- Body of a unit that slides a welding gun across a seam. It holds the motor and carries the arm's wheel plate.
- Datum: the motor's output axis, x = y = 0, and the deck below, z = 0. The arm slides along y.
- Deck: M5 clearance holes at (−28, −2) and (−28, 58), and an M5 thread at (1, 109).
- Worm gearmotor: top face at z = 37, gearbox 40 wide, 33 high, from y = −18 to 40; motor behind it to y = 100. Four M4 threads at x = ±15, y = −13 and 35. A 17 mm hub sits on its shaft, from z = 39 up.
- Arm with rack: x = 9 to 31, z = 45 to 69, passing right through, except at full reach toward −y: there the arm's rear end draws in to y = 55 and the rack's to y = 21. The arm itself starts at x = 17 and has a ridge along its top and its underside; the rack beside it is 8 mm high, z = 53 to 61.
- Wheel plate closes the side at x = 33. Its 22 mm wheels stand at y = −31 and 52, z = 36 and 78, and reach in to x = 19.5, their washers and screws to x = 16.
- A lid closes the top at z = 90. A neighbouring case stands at x = −43.
- Wiring: one 5 mm lead, for the motor and for a potentiometer under the lid, enters through an M12 × 1.5 gland in the rear wall at x = 23, z = 30. The potentiometer's three wires pass down through the shelf at (−19, −28).
- Wheels push with up to 240 N. Spatter and dust outside.

Motor below and arm above suggest two rooms with a shelf between them. Both open toward the wheel plate, so they are milled from that side in one set-up, from a solid block. At low volume that avoids a casting pattern.

The shelf is 5 mm thick and the motor hangs under it. It is cut back beside the lower wheels, which reach down to z = 25, and slotted so the motor's shaft slides in sideways.

The back wall is 10 mm thick because two M5 deck screws enter it from below. The third bolt passes down through the 10 mm end wall. The walls at the arm are 8 mm, enough for the plate's M4 threads. The floor carries little and is 3 mm.

Over the motor the body drops to 42 mm, which saves weight. Notches in the end walls clear the arm's outermost edges by 1 mm. The ridged arm and its low rack don't fill them, though: left bare, about half of each notch would stay open, up to 9 mm above and below the rack, and let spatter and dust in. So a wiper of wool felt fills each notch, 8 mm thick like the wall and cut to the outline of arm and rack. The arm comes in sideways with the wheel plate, and its ridges wouldn't pass felt of that outline. Each wiper is therefore cut into an upper and a lower half, pushed in from outside once the plate is on and glued to the notch so that the arm can't drag them out. Before the plate comes off again they are prised out, and new ones go in afterwards. Beside the plate the rear wiper leaves a gap 9 mm high, where the arm's stop screw passes; it faces away from the weld, but a little dust can still enter there. At full reach the present arm and rack would leave the rear wiper, whose opening would let dust in and catch their ends on the way back. So their designer is asked to make the arm 20 mm longer at its rear end and the rack 54 mm: both then end at y = 75 at full reach, still outside the wall, which ends at y = 72. Room corners have 6.5 mm radii, for a cutter stiff enough to reach 56 mm deep.

CAD program (build123d, mm):

```python
"""Weaver housing."""

import math
from collections import namedtuple
from build123d import *

GLAND_M = 12
PITCH = {3: 0.5, 4: 0.7, 5: 0.8, 6: 1, 8: 1.25, GLAND_M: 1.5}  # ISO metric coarse, and a cable gland's fine thread
TAP_DRILL = {3: 2.5, 4: 3.3, 5: 4.2, 6: 5, 8: 6.8, GLAND_M: 10.5}
CLEARANCE = {3: 3.4, 4: 4.5, 5: 5.5, 6: 6.6, 8: 9}  # ISO 273, medium
CAP_HEAD = {3: 5.5, 4: 7, 5: 8.5, 6: 10, 8: 13}  # ISO 4762
LEAD_IN = 0.4  # chamfer at bores and shaft ends
POINT = math.tan(math.radians(31))  # a 118 degree drill point, height per radius
HOUSING_X, HOUSING_Y, HOUSING_H, HOUSING_STEP = 33, (-51, 72, 114), 90, 42
HOUSING_BACK, HOUSING_WALL, HOUSING_END, HOUSING_FLOOR, HOUSING_R = 10, 8, 10, 3, 6.5
SHELF_Z, SHELF_X, SHELF_Y, SHELF_CUT, HUB_SLOT = 37, 19, (-19, 41), 11, 18
HOUSING_SCREWS, HOUSING_BOLT = ((-28, -2), (-28, 58)), (1, 109)
PLATE_SCREWS = [(-47, 12), (-47, 80), (68, 80), (109, 12)]
WEAVER_GLAND_AT = (23, 30)
WEAVER_LID_SCREWS = [(-28, -30), (-28, 55), (0, -47), (0, 68)]
WORM_SCREWS = [(x, y) for x in (-15, 15) for y in (-13, 35)]
WEAVE_MODULE = 1
ARM_Z = 57
ARM_NOTCH = (8, 26)  # from x, height
SENSOR_Y = -9 * math.pi * WEAVE_MODULE
SENSOR_WAY = (-19, SENSOR_Y)
SENSOR_WAY_D = 6
Bore = namedtuple("Bore", "at along d depth through thread thread_l ream mouth seat", defaults=(False, 0, 0, False, 0, None))
UP = (0, 0, 1)
DOWN = (0, 0, -1)
LEFT = (-1, 0, 0)
FORE = (0, -1, 0)


def drilled(at, along, d, depth, through=True):
    return Bore(at, along, d, depth, through)


def cleared(at, along, m, depth, seat=0):
    """A clearance hole for an M screw; seat: the depth of a counterbore for its cap head."""
    return Bore(at, along, CLEARANCE[m], depth, True, seat=(CAP_HEAD[m] + 1, seat) if seat else None)


def tapped(at, along, m, length, through=False):
    """A tapped hole; a blind one is drilled two pitches deeper than its thread."""
    return Bore(at, along, TAP_DRILL[m], length + (0 if through else 2 * PITCH[m]), through, m, length, mouth=m + LEAD_IN)


def cutter(hole):
    """What the tools of a hole take away."""
    r = (hole.thread or hole.d) / 2
    if hole.seat:
        side = [(hole.seat[0] / 2, -0.5), (hole.seat[0] / 2, hole.seat[1]), (r, hole.seat[1])]
    elif hole.mouth:
        side = [(hole.mouth / 2 + 0.5, -0.5), (r, hole.mouth / 2 - r)]
    else:
        side = [(r, -0.5)]
    if hole.through:
        side += [(r, hole.depth + 0.5), (0, hole.depth + 0.5)]
    elif hole.thread:
        side += [(r, hole.thread_l), (hole.d / 2, hole.thread_l), (hole.d / 2, hole.depth), (0, hole.depth + hole.d / 2 * POINT)]
    else:
        side += [(r, hole.depth), (0, hole.depth + r * POINT)]
    return Plane(hole.at, z_dir=hole.along).location * Rot(0, 0, 45) * Solid.revolve(Face(Wire.make_polygon([(x, 0, z) for x, z in [(0, -0.5), *side]])), 360, Axis.Z)


def drill(holes):
    """Cuts the holes in the piece that is being built."""
    if holes:
        add([cutter(hole) for hole in holes], mode=Mode.SUBTRACT)


def between(x0, x1, y0, y1, r=0.0, mode=Mode.ADD):
    """A rectangle by its edges, in the sketch that is being drawn."""
    with Locations(((x0 + x1) / 2, (y0 + y1) / 2)):
        RectangleRounded(x1 - x0, y1 - y0, r, mode=mode) if r else Rectangle(x1 - x0, y1 - y0, mode=mode)


HOUSING_BOLT_HOLES = [cleared((*HOUSING_BOLT, HOUSING_STEP), DOWN, 5, HOUSING_STEP)]
HOUSING_MOTOR_HOLES = [cleared((x, y, HOUSING_STEP), DOWN, 4, HOUSING_STEP - SHELF_Z) for x, y in WORM_SCREWS]
HOUSING_HOLES = [
    *HOUSING_BOLT_HOLES, *HOUSING_MOTOR_HOLES,
    *[tapped((x, y, 0), UP, 5, 13) for x, y in HOUSING_SCREWS],
    *[tapped((HOUSING_X, y, z), LEFT, 4, 12) for y, z in PLATE_SCREWS],
    *[tapped((x, y, HOUSING_H), DOWN, 4, 10) for x, y in WEAVER_LID_SCREWS],
    drilled((*SENSOR_WAY, HOUSING_STEP), DOWN, SENSOR_WAY_D, HOUSING_STEP - SHELF_Z),
    tapped((WEAVER_GLAND_AT[0], HOUSING_Y[2], WEAVER_GLAND_AT[1]), FORE, GLAND_M, HOUSING_END + HOUSING_R, True)]


def weaver_side(height):
    """The weaver's outline seen along x: tall over the arm's wheels, low over the motor."""
    front, step, rear = HOUSING_Y
    with BuildSketch(Plane.YZ) as side:
        Polygon((front, 0), (rear, 0), (rear, HOUSING_STEP), (step, HOUSING_STEP), (step, height), (front, height), align=None)
        fillet([v for v in side.vertices() if (v.X, v.Y) == (step, HOUSING_STEP)], 8.5)
    return side.sketch


holes = HOUSING_HOLES

front, step, rear = HOUSING_Y
inner_front, inner_rear, back = front + HOUSING_WALL, step - HOUSING_WALL, HOUSING_BACK - HOUSING_X
with BuildPart() as housing:
    extrude(weaver_side(HOUSING_H), HOUSING_X, both=True)
    with BuildSketch(Plane.YZ.offset(back)):  # rooms of the motor and of the arm, with the motor's shelf between them
        between(inner_front, rear - HOUSING_END, HOUSING_FLOOR, SHELF_Z, HOUSING_R)
        between(inner_front, inner_rear, HOUSING_STEP, 2 * HOUSING_H, HOUSING_R)
    extrude(amount=2 * HOUSING_X, mode=Mode.SUBTRACT)
    for x, y0, y1 in ((SHELF_X, inner_front, inner_rear), (SHELF_CUT, inner_front, SHELF_Y[0]), (SHELF_CUT, SHELF_Y[1], inner_rear), (-HUB_SLOT / 2 - 1, -HUB_SLOT / 2, HUB_SLOT / 2)):
        with BuildSketch(Plane.YZ.offset(x)):  # the shelf gives way to the wheels and to the motor's shaft
            between(y0, y1, SHELF_Z - 2 * HOUSING_R, HOUSING_STEP + 2 * HOUSING_R)
        extrude(amount=2 * HOUSING_X, mode=Mode.SUBTRACT)
    with BuildSketch(Plane.YZ.offset(ARM_NOTCH[0])):  # notches for the arm; a felt wiper in two halves fills each
        between(front, rear, ARM_Z - ARM_NOTCH[1] / 2, ARM_Z + ARM_NOTCH[1] / 2)
    extrude(amount=HOUSING_X, mode=Mode.SUBTRACT)
    drill(holes)

result = housing.part
```
